Operators with oily fingers set a workshop heater through a cover over its five keys, display and two lamps, 4,000 a year, at up to 40 °C. It lies on a 0.1 mm clear film in a sloping recess 119 mm wide and 42 mm high, whose upper edge dips toward the middle and whose lower corners are cut off obliquely. From the display's middle, in millimetres with y up the slope, the display is 40.2 x 12.8 with digits over 33.4 x 9.7, the 3 mm lamps sit at (-49, 10.5) and (-21, -19), and the switch buttons, 3.5 across, sit at (±49, 0), (±31.5, 0) and (0, -16), stand 0.5 above the recess's floor through holes in the clear film, and move 0.25 at 1.6 N.

Separate keys would leave gaps for oil, so one sheet covers all five. Polycarbonate film 0.3 mm thick bends under a finger and can be formed warm; windows and outline are routed afterwards.

The keys are raised by 0.6 mm, and the buttons make this necessary. They stand 0.4 mm above the clear film, more than their 0.25 mm travel, so a flat sheet would hold every switch down. Under the raised keys 0.2 mm of air remains until a finger presses.

Four keys are 14 mm square and the start key is 28 x 14 mm, so that it is found first. Neighbouring keys are at least 3.5 mm apart. Their sides slope at 45°, which the film can follow without tearing.

The display's window is 38 x 12 mm: it shows all the digits and hides the edge of the case. Each lamp has a 3 mm hole. The clear film beneath closes these openings. The outline keeps 1 mm from the recess's edge all round, so it drops in without buckling.

The part in CadQuery (millimetres):

```python
"""Keypad overlay."""

import math
import cadquery as cq

KEYPAD_CORNERS = [(58.5, 15.5), (58.5, -7.5), (18, -25.5)]
KEYPAD_TOP_Y, KEYPAD_CORNER_R = 11, 6
OVERLAY_T, EMBOSS_H = 0.3, 0.6
KEY_H = 14
KEY_R = 2.5
KEYS = {"low power": (-49, 0, 14), "mode": (-31.5, 0, 14), "minus": (31.5, 0, 14), "plus": (49, 0, 14), "start": (0, -16, 28)}  # x, y, width
LAMPS = [(-49, 10.5), (-21, -19)]
LAMP_D = 3
WINDOW = (38, 12, 1.5)


def tan(angle):
    return math.tan(math.radians(angle))


def mirrored(points):
    """A half outline, continued through its mirror image in x."""
    return [*points, *[(-x, y) for x, y in reversed(points)]]


def rounded_rect(width, height, radius):
    return cq.Sketch().rect(width, height).vertices().fillet(radius)


def overlay_relief(level):
    """The five key pillows, as the embossing gives them to the film's face at this level."""
    relief = cq.Workplane("XY")
    less = (OVERLAY_T - level) * tan(22.5)
    for x, y, width in KEYS.values():
        pillow = (
            cq.Workplane("XY", origin=(x, y, level))
            .placeSketch(rounded_rect(width - 2 * less, KEY_H - 2 * less, KEY_R - less))
            .extrude(EMBOSS_H, taper=45)
        )
        relief = relief.add(pillow)
    return relief.combine()


def overlay_blank():
    corners = mirrored(KEYPAD_CORNERS)
    return (
        cq.Workplane("XY")
        .moveTo(*corners[-1])
        .threePointArc((0, KEYPAD_TOP_Y), corners[0])
        .polyline(corners[1:-1], includeCurrent=True)
        .close()
        .extrude(OVERLAY_T)
        .edges("|Z")
        .fillet(KEYPAD_CORNER_R)
        .faces(">Z")
        .workplane(origin=(0, 0, 0))
        .placeSketch(rounded_rect(*WINDOW))
        .cutThruAll()
        .pushPoints(LAMPS)
        .circle(LAMP_D / 2)
        .cutThruAll()
    )


def make_keypad_overlay():
    return overlay_blank().union(overlay_relief(OVERLAY_T)).cut(overlay_relief(0))


result = make_keypad_overlay()
```
